- Hangs a power module under a drone. Datum: the flat belly, u aft, y across, depths downward, in mm.
- The belly has four M4 threads at u = -37 and 21, y = ±27.
- A cable plug, 25 mm across, screws up into the belly at u = 4, y = 0, through a rubber grommet 29 mm across. It reaches 36 mm down, and its elbow leaves to the right at depth 26.
- The module's cradle has two upright plates with inner faces at u = -50 and 40. Each has two 4.5 mm holes at y = ±29, depth 42, with screws from outside. Its floor lies at depth 54.
- The cable hangs aft of the bracket. At 2 g the aft plate pulls down with 180 N and the front one pushes up with 60 N.
- Rain. Every gram counts. 2,000 a year.

The brief asks for a flat top, two upright faces and free space for the plug's elbow. A U of bent sheet gives all three, with its open sides left and right, and needs no mould at 2,000 a year. I use 2 mm 5052, which bends well and resists corrosion.

The aft side decides the thickness. Its 180 N acts 18 mm behind the belly screws, so the bending moment is 3,240 N mm. Across the screw holes the web keeps 67 mm of its 76 mm width, a section modulus of 45 mm³. That gives 72 MPa, well under the sheet's yield of about 190 MPa.

The flanges end at depth 49, 5 mm clear of the cradle's floor. Holes at depth 42 take M4 clinch nuts on the inside, so the module is fitted from outside with one tool. These holes lie 7 mm from the flange's lower edge. M4 clinch nuts ask for 6.9 mm, or the edge bulges as they are pressed in; flanges that end at depth 48.5 would leave them only 6.5 mm. A 31 mm hole clears the grommet. Seven slanted slots in each flange take out metal that carries little.

The model, in CadQuery:

```python
"""Belly bracket. The model's x is u, and its z, called w, runs up from the belly, so depths are negative."""

import cadquery as cq

LEFT, RIGHT = -1, 1
SIDES = (LEFT, RIGHT)
M4_CLEAR = 4.5
BEAMS = (-37, 21)  # u of the two cross beams that carry legs and payload
BELLY_SCREWS = [(u, y) for u in BEAMS for y in (-27, 27)]  # M4 payload mount
LEAD_HOLE = (4, 0)  # the module's port
PORT_GROMMET = (25, 29)
SHEET_T, BEND_R = 2, 2
BRACKET_U = (-50, 40)
BRACKET_HALF = 38
BRACKET_DROP = 49  # leaves 7 mm under the clinch nuts' holes, which need 6.9
BRACKET_JOIN = (29, -42)


def channel(length, width, high):
    """A sheet bent to a U: its web on top at z = 0, its flanges downward."""
    base = cq.Workplane("XY", origin=(0, 0, -high))
    outer = (
        base.box(length, width, high, centered=(True, True, False))
        .edges("|Y and >Z")
        .fillet(BEND_R + SHEET_T)
    )
    inner = (
        base.box(length - 2 * SHEET_T, width, high - SHEET_T, centered=(True, True, False))
        .edges("|Y and >Z")
        .fillet(BEND_R)
    )
    return outer.cut(inner)


CLINCH = {3: (4.2, 6.3, 1.5), 4: (5.4, 7.9, 2)}  # shank, body, height


def lattice():
    """Slots in the belly bracket's flanges: middle (y, w), length, width, slant."""
    return [((y, -23), 19, 4, 90 + 12 * (-1) ** k) for k, y in enumerate(range(-30, 31, 10))]


def bracket_joints():
    return [(side * BRACKET_JOIN[0], BRACKET_JOIN[1]) for side in SIDES]


def bracket_holes():
    return [*((*spot, M4_CLEAR) for spot in BELLY_SCREWS), (*LEAD_HOLE, PORT_GROMMET[1] + 2)]


def make_belly_bracket():
    front, rear = BRACKET_U
    bracket = channel(rear - front, 2 * BRACKET_HALF, BRACKET_DROP).translate(((front + rear) / 2, 0, 0))

    across = cq.Workplane("YZ", origin=(front, 0, 0))
    for middle, length, width, slant in lattice():
        bracket = bracket.cut(
            across.pushPoints([middle]).slot2D(length, width, slant).extrude(rear - front)
        )
    bracket = bracket.cut(
        across.pushPoints(bracket_joints()).circle(CLINCH[4][0] / 2).extrude(rear - front)
    )

    for u, y, d in bracket_holes():
        bracket = bracket.cut(cq.Workplane("XY").pushPoints([(u, y)]).circle(d / 2).extrude(-SHEET_T))
    return bracket


result = make_belly_bracket()
```
